Background: an upright traction motor drives a reducer below it and carries a brake and an encoder above. One shaft joins them. Heights are in mm from the floor of the reducer's socket.
- Reducer socket: blind bore 19, from its floor at 0 to its mouth at 43, with a 6 mm keyway; key centred at 17.
- Ball bearings, bore 20 and 14 wide: 112 to 126 and 232 to 246. Both inner rings must be located.
- Rotor: bore 30, from 143 to 193, no keyway.
- Brake hub: bore 19, from 268 to 288, 6 mm keyway.
- Encoder ring: bore 12, from 322 to 334, held by a set screw. The encoder's housing closes at 338.9.
- Torque: 4.8 N·m rated, 13 N·m peak, 16 N·m from the brake.
- Speed: up to 3,600 rpm.
- Each piece must slide on from one end.
- Quantity: 200 a year.

Everything on this shaft has to run true to the two bearings, so it is turned from C45 and its seats are ground between centres. It is 336 mm long. Its lower end stops 1 mm above the floor of the reducer's socket; with no gap, the least error in height would make the shaft push on the reducer.

The diameters fall away from a 36 mm collar towards both ends. The rotor drops over the brake end and is pressed 0.05 mm tight on its 30 mm seat, against that collar. That grip carries the torque without a key. A square upper edge would scrape the bore as the rotor starts, so the seat has a 15° lead-in over its top 2 mm, which leaves 48 mm of grip. Each bearing slides over a 19 mm end and presses onto a seat 0.014 mm over 20, up to a 26 mm shoulder.

The brake's 16 N·m is the largest torque. The keyways are 3.5 mm deep, which leaves a 15.5 mm core at worst: 16 x 16,000 / (π x 15.5³) = 22 MPa. Both keyways take a 6 x 6 x 25 key and lie on the same side.

The top steps down to 11.96 mm for the encoder ring, which carries no load.

The part in CadQuery (millimetres):

```python
"""Motor shaft; the floor of the reducer's socket, from which the heights are given, lies at z = 262."""

import cadquery as cq

BEARINGS = {"6204": (20, 47, 14), "NUP204": (20, 47, 14), "6006": (30, 55, 13), "NUP1006": (30, 55, 13), "6207": (35, 72, 17)}  # all C3, since pressed rings take up clearance
SEAT_FIT = 0.014
PRESS_FIT = 0.05
STATOR_L = 50
FLANGE_Z, STATOR_Z, SHIELD_Z, BRAKE_Z = (366, 384), 405, 500, 521
BRAKE_HUB = (34, 20)
BRAKE_FLANGE = 9
SHAFT_Z = (262, 599)  # the socket's floor and the shaft's upper end
END_GAP = 1  # between the socket's floor and the shaft
ROTOR_LEAD_IN = (2, 0.536)  # height and depth of a 15 degree cone
KEYS = {"wheel": (8, 7, 40), "gear": (8, 7, 18), "pinion": (6, 6, 28), "motor": (6, 6, 25), "encoder": (3, 3, 14)}  # DIN 6885 A


def keyway(d, key, z):
    """A DIN 6885 keyway in a shaft of diameter d, on its +x side, centred on z."""
    width, height, length = KEYS[key]
    plane = cq.Plane(origin=(d / 2 - height / 2 - 0.5, 0, z), xDir=(0, 0, 1), normal=(1, 0, 0))
    return cq.Workplane(plane).slot2D(length, width).extrude(height)


SMALL_BEARING = BEARINGS["6204"]
LOWER_BEARING_Z, UPPER_BEARING_Z = FLANGE_Z[1] + 4 - SMALL_BEARING[2], SHIELD_Z - 6
BRAKE_KEY_Z = BRAKE_Z + BRAKE_FLANGE + BRAKE_HUB[1] / 2
INPUT_KEY_Z = SHAFT_Z[0] + 17

seat, rotor, low = 10 + SEAT_FIT / 2, 15 + PRESS_FIT / 2, LOWER_BEARING_Z + SMALL_BEARING[2]
steps = [(9.5, LOWER_BEARING_Z), (seat, low), (13, STATOR_Z - 7), (18, STATOR_Z), (rotor, STATOR_Z + STATOR_L - ROTOR_LEAD_IN[0]), (13, UPPER_BEARING_Z), (seat, UPPER_BEARING_Z + SMALL_BEARING[2]), (9.5, BRAKE_KEY_Z + 17), (5.98, SHAFT_Z[1])]

profile = [(0, SHAFT_Z[0] + END_GAP)]
for r, z1 in steps:
    profile += [(r, profile[-1][1]), (r, z1)]
profile.append((0, SHAFT_Z[1]))

lead_in = cq.Solid.makeCone(
    rotor, rotor - ROTOR_LEAD_IN[1], ROTOR_LEAD_IN[0],
    pnt=cq.Vector(0, 0, STATOR_Z + STATOR_L - ROTOR_LEAD_IN[0]),
)  # leads the rotor onto its seat

shaft = (
    cq.Workplane("XZ")
    .polyline(profile)
    .close()
    .revolve(360, (0, 0, 0), (0, 1, 0))
    .union(cq.Workplane(obj=lead_in))
    .faces("<Z or >Z")
    .edges()
    .chamfer(0.8)
)
for z in (INPUT_KEY_Z, BRAKE_KEY_Z):
    shaft = shaft.cut(keyway(19, "motor", z))

result = shaft
```
